In a glue valve an O-ring seals the moving needle where it leaves the glue body. This part keeps the ring in its recess and lets it be reached for service. Datum: top face of the glue body on the needle's axis, mm.
- Needle 3.95 in diameter, moving up and down.
- Recess 6.4 in diameter and 2 deep, open at the datum, with an O-ring 4 × 1.5.
- Glue pushes the ring upward at up to 6 bar.
- Above the datum comes a plate 2 thick with a 10.5 hole, then a block with an M10 × 1 thread from z 2 to 6.
- Over the thread is a window 18 wide and 13.5 high, open front and back. The part must enter through it and be turned there, with no room for a spanner.
- Leaked glue must be able to run out of the window.
- 300 a year.

The push on the ring is small: π/4 × (6.4² − 3.95²) × 0.6 = 12 N. Access is the harder demand, since the nut comes in sideways through a window 13.5 mm high. I make it 13 mm tall over all.

Its lower end, threaded M10 × 1, bears on the glue body and covers the 6.4 mm recess. The bore is 4.2 mm, so the needle runs free and the ring cannot follow it. The thread stops at z 6, where the block's thread ends, and a 2 mm groove follows.

The head is a plain 11 mm cylinder with six radial holes, 2 mm in diameter and 2 mm deep. A pin through the window turns it 60° at a time. Behind each hole's full diameter 1.4 mm of wall remains; the drill's 118° point goes 0.6 mm deeper and leaves 0.8 mm at its tip, enough since the pin pushes sideways.

Stainless 303 suits the glue, and all of the round form is turned from bar. The pin holes are drilled in an indexing jig.

The part in CadQuery (millimetres):

```python
"""Gland nut. Holds the glue side's stem seal in; it is turned with a pin through the window."""

import cadquery as cq

RELIEF = 2
STEM_BORE = 4.2
GLAND_THREAD, GLAND_SHANK, GLAND_D, GLAND_H, CAPSTAN_HOLE = 10, 8, 11, 13, 2  # M10 x 1


def turned(profile):
    """Revolves corners (r, z) about the z axis."""
    return cq.Workplane("XZ").polyline(profile).close().revolve(360, (0, 0, 0), (0, 1, 0))


r, bore, relief = GLAND_THREAD / 2, STEM_BORE / 2, GLAND_SHANK - RELIEF
nut = turned([(bore, 0), (r - 0.7, 0), (r, 0.7), (r, relief), (r - 0.8, relief), (r - 0.8, GLAND_SHANK), (GLAND_D / 2, GLAND_SHANK), (GLAND_D / 2, GLAND_H), (bore, GLAND_H)])

capstan_hole = (
    cq.Workplane("XZ", origin=(0, -GLAND_D / 2, (GLAND_SHANK + GLAND_H) / 2))
    .circle(CAPSTAN_HOLE / 2)
    .extrude(-CAPSTAN_HOLE)
)
for k in range(6):
    nut = nut.cut(capstan_hole.rotate((0, 0, 0), (0, 0, 1), 60 * k))

result = nut
```
